- In each fork of a pallet truck, this rod passes the thrust from a rocker at the heel to the link that swings the load wheels down.
- It joins two cross tubes of weldable steel: front tube 32 outside, rear tube 35 outside, axes parallel and 825 apart.
- Thrust: 26 kN in compression, at every lift.
- Room about the line between the axes: 14 above, 30 below, 14 to each side.
- At full lift a hub of 30 diameter comes under the rod's rear end. Its axis is then 21 ahead of the rear tube's axis and 27 below it.
- Open to floor dust, and within a hand's reach from below.
- 600 a year.

A long strut under 26 kN must not buckle, and its rear end must pass over a hub. A laser-cut bar of 20 mm S355 can have a different depth along its length at no extra work.

It is 22 deep at the front, 30 in the middle and 19 over the last 40. Even a plain 19 x 20 bar, pinned at both ends, would buckle only at π² x 210,000 x 11,430/825² = 35 kN.

The extra depth lies below, where the room is. At the rear neck the underside is 8 below the axis line, which clears the hub by nearly 4. The neck sees 26,000/380 = 68 MPa, and 32 more because it sits 1.5 off the line.

Each end is cut as a saddle that fits its tube for welding. The edges are broken 0.25.

The model, in FreeCAD:

```python
"""Push rod."""

import FreeCAD as App
import Part
from FreeCAD import Vector

EDGE_BREAK = 0.25  # chamfer on the cut edges, which a hand can meet
ROD_LENGTH = 825
ROD_T = 20
EYE_D = 32
ROD_TUBE_D = 35


def push_rod_blank():
    # its belly is deeper against buckling, and its neck passes over the link's hub
    corners = [(0, 11), (0, -11), (200, -19), (ROD_LENGTH - 200, -19), (ROD_LENGTH - 40, -8), (ROD_LENGTH, -8), (ROD_LENGTH, 11)]
    points = [Vector(-ROD_T / 2, y, z) for y, z in corners]
    rod = Part.Face(Part.makePolygon(points + points[:1])).extrude(Vector(ROD_T, 0, 0))
    for y, d in [(0, EYE_D), (ROD_LENGTH, ROD_TUBE_D)]:
        rod = rod.cut(Part.makeCylinder(d / 2, ROD_T + 2, Vector(-ROD_T / 2 - 1, y, 0), Vector(1, 0, 0)))
    return rod.Solids[0]


blank = push_rod_blank()
rims = [edge for edge in blank.Edges if abs(abs(edge.CenterOfMass.x) - ROD_T / 2) < 0.001]

result = blank.makeChamfer(EDGE_BREAK, rims)
Part.show(result)
```
